- Carries the tool's air and signal connections on top of a robot's forearm.
- Datum: centre of its recess; x along the arm, y left.
- Recess: 56.5 × 46.5 mm, with corners of about 5 mm. It is 3 mm deep at the arm's ridge but only 2.35 mm at its front corners, as the arm's top slopes to both sides and forward. The floor is open over x = ±18, y = −18 to 20. M3 threads in the floor at (−22, −17) and (22, 17).
- Two air elbows, M8 thread, from below; bodies Ø10, nuts 13 mm across flats.
- One M12 socket, from below, with a flat 5.3 mm from its centre; body Ø14, lock nut 19 mm across flats. It must not turn when its cap is unscrewed.
- Nothing may stand above the arm's surface but the connections.
- Hoses and plugs get tugged. Coolant splash.
- 400 per year.

Nothing but the connections may stand above the arm's surface, so the plate lies sunk in the recess: 56 × 46 mm with 5 mm corners. It is laser cut from 2 mm 5052 sheet, which resists coolant, then countersunk and painted. It is bedded on the recess's floor in silicone sealant, which keeps splash out of the opening.

The sheet is thinner than the recess is deep, because the plate is flat and the arm's top slopes away. At 3 mm its edges would stand up to 0.65 mm above the surface, most at the front corners. At 2 mm it lies below the surface everywhere, by 0.35 mm at those corners and 1 mm at the ridge, and still leaves 0.35 mm of metal beneath the sunk M3 heads.

The connections are placed by their nuts. The air holes, 8.4 mm, stand 16 mm apart at (−9, −9) and (7, −9), where 13 mm nuts just clear each other corner to corner. The socket sits at (0, 11), 21 mm from the nearer air hole, which leaves at least 2.7 mm between nuts. All three bodies hang inside the opening in the floor.

The socket's hole is 12.4 mm with one flat at 5.5 mm. The flat takes the twist when the cap is undone, so the leads below are not wound up.

The part in CadQuery (millimetres):

```python
"""Port plate."""

import math
import cadquery as cq

CLEARANCE = {3: 3.4}
PORT = dict(size=(56, 46, 3), corner=5, screws=[(-22, -17), (22, 17)], air=[(-9, -9), (7, -9)], socket=(0, 11))
SOCKET_FLAT = 5.3
SOCKET_R = 6.2

PORT_T = 2  # the recess is PORT["size"][2] deep at the arm's ridge, but only 2.35 at its front corners

flat = SOCKET_FLAT + 0.2
half = math.sqrt(SOCKET_R**2 - flat**2)
socket_hole = (
    cq.Workplane("XY", origin=(*PORT["socket"], 0))
    .moveTo(flat, -half)
    .lineTo(flat, half)
    .threePointArc((-SOCKET_R, 0), (flat, -half))
    .close()
    .extrude(PORT_T)
)

result = (
    cq.Workplane("XY")
    .box(PORT["size"][0], PORT["size"][1], PORT_T, centered=(True, True, False))
    .edges("|Z")
    .fillet(PORT["corner"])
    .faces(">Z")
    .workplane(origin=(0, 0, PORT_T))
    .pushPoints(PORT["air"])
    .hole(2 * 4.2)
    .pushPoints(PORT["screws"])
    .cskHole(CLEARANCE[3], 6.7, 90)
    .cut(socket_hole)
)
```
